A servo motor stands upright on a robot's turret and drives a large gear deep below it. This part links the two. Depths count down from the motor's flange.

- Motor shaft: 35 mm, ending at depth 79, with a 10 mm key and an M8 thread in its end. The key stands 3 mm proud of the shaft.
- Driven gear: module 2, 135 teeth, depth 152 to 174, its axis 165 mm away.
- A 55 x 80 x 13 ball bearing at depth 107 to 120 can steady the part; its outer ring floats in the housing.
- The housing is bored 80 down to the bearing and 74 below it. Motor, part and bearing go in together from above.
- Peak torque 59 N·m, up to 3600 rpm, in grease.
- 500 a year.

The centre distance fixes 30 teeth: 2 x (30 + 135) / 2 = 165. They sit about 84 mm beyond the end of the shaft. At peak the tooth force is 59 / 0.030 = 2 kN. Hung from the motor alone, it would bend the shaft and tilt the mesh, so the part has a 55 mm journal for the ball bearing, with a 60 mm shoulder below it.

Gear and sleeve are one piece of 16MnCr5: turned, hobbed, slotted for the key, case-hardened, and ground in the bore and on the bearing's journal. The teeth are 24 wide, 1 mm over the driven gear at each side. Above them a 46 mm neck, 18 long, lets the hob run out.

The sleeve is 52 outside, which leaves 5.2 mm over the keyway. A long M8 runs through the middle and draws the gear onto the shaft, its head sunk into the toothed end. The 64 mm tip circle passes the 74 bore.

CAD program (CadQuery, mm):

```python
"""J1 input gear. z = 0 is the end of the motor's shaft, at depth 79, and z points up to the motor."""

import math
import cadquery as cq

CLEARANCE = {3: 3.2, 4: 4.5, 5: 5.5, 6: 6.6, 8: 9, 10: 11, 12: 13.5, 20: 22}
EDGE_BREAK = 0.5
BACKLASH = 0.12

SHAFT, KEY, KEY_DEPTH, SLEEVE, GRIP = 35, 10, 3.3, 52, 50  # DIN 6885 key
DRAW_SCREW = 8
PINION_BALLS = (55, 80, 13)
PINION_SHOULDER = -41  # the long J1 gear runs in a bearing of its own, pressed on up to here
MODULE, TEETH, LENGTH, FACE, NECK, RUN_OUT, SCREW = 2, 30, 96, 24, 46, 18, 100
COLLAR = 60
DRAW_GRIP, DRAW_SINK, KEY_RELIEF = 15, 14, 4


def polar(radius, angle):
    return radius * math.cos(math.radians(angle)), radius * math.sin(math.radians(angle))


def gear_outline(plane, module, teeth):
    """Involute teeth, 20 degrees; a tooth stands on +x."""
    pitch = module * teeth / 2
    base, root, tip = pitch * math.cos(math.radians(20)), pitch - 1.25 * module, pitch + module

    def half_tooth(radius):
        rolled = [math.tan(a) - a for a in (math.acos(base / pitch), math.acos(min(base / radius, 1)))]
        return math.degrees((math.pi * module / 2 - BACKLASH) / (2 * pitch) + rolled[0] - rolled[1])

    flank = [base, (base + pitch) / 2, pitch, (pitch + tip) / 2, tip]
    wire = plane.moveTo(*polar(base, -half_tooth(base)))
    for k in range(teeth):
        middle, following = 360 * k / teeth, 360 * (k + 1) / teeth
        rise, fall = ([polar(r, middle + side * half_tooth(r)) for r in flank] for side in (-1, 1))
        wire = (
            wire.spline(rise[1:], includeCurrent=True)
            .threePointArc(polar(tip, middle), fall[-1])
            .spline(fall[-2::-1], includeCurrent=True)
            .lineTo(*polar(root, middle + half_tooth(root)))
            .lineTo(*polar(root, following - half_tooth(root)))
        )
        if k < teeth - 1:
            wire = wire.lineTo(*polar(base, following - half_tooth(base)))
    return wire.close()


teeth_end = FACE - LENGTH
neck_end = teeth_end + RUN_OUT
seat = PINION_BALLS[0] + 0.02
seat_end = PINION_SHOULDER + PINION_BALLS[2] + 1

# half section (r, z) above the teeth, with the edges broken
shank = (
    cq.Workplane("XZ")
    .polyline([
        (0, teeth_end),
        (NECK / 2, teeth_end),
        (NECK / 2, neck_end),
        (COLLAR / 2 - EDGE_BREAK, neck_end),
        (COLLAR / 2, neck_end + EDGE_BREAK),
        (COLLAR / 2, PINION_SHOULDER - EDGE_BREAK),
        (COLLAR / 2 - EDGE_BREAK, PINION_SHOULDER),
        (seat / 2, PINION_SHOULDER),
        (seat / 2, seat_end - EDGE_BREAK),
        (seat / 2 - EDGE_BREAK, seat_end),
        (SLEEVE / 2, seat_end),
        (SLEEVE / 2, GRIP - EDGE_BREAK),
        (SLEEVE / 2 - EDGE_BREAK, GRIP),
        (SHAFT / 2 + EDGE_BREAK, GRIP),
        (SHAFT / 2, GRIP - EDGE_BREAK),
        (SHAFT / 2, 0),
        (0, 0),
    ])
    .close()
    .revolve(360, (0, 0, 0), (0, 1, 0))
)

gear = gear_outline(cq.Workplane("XY", origin=(0, 0, -LENGTH)), MODULE, TEETH).extrude(FACE).union(shank)

keyway = cq.Workplane("XY").box(SHAFT / 2 + KEY_DEPTH, KEY, GRIP, centered=(False, True, False))
key_relief = cq.Workplane("XY").circle(SHAFT / 2 + KEY_DEPTH + 1).extrude(KEY_RELIEF)
gear = gear.cut(keyway).cut(key_relief)

result = (
    gear.faces("<Z")
    .workplane(origin=(0, 0, -LENGTH))
    .cboreHole(CLEARANCE[DRAW_SCREW], DRAW_SINK, LENGTH + DRAW_GRIP - SCREW, depth=LENGTH)
)
```
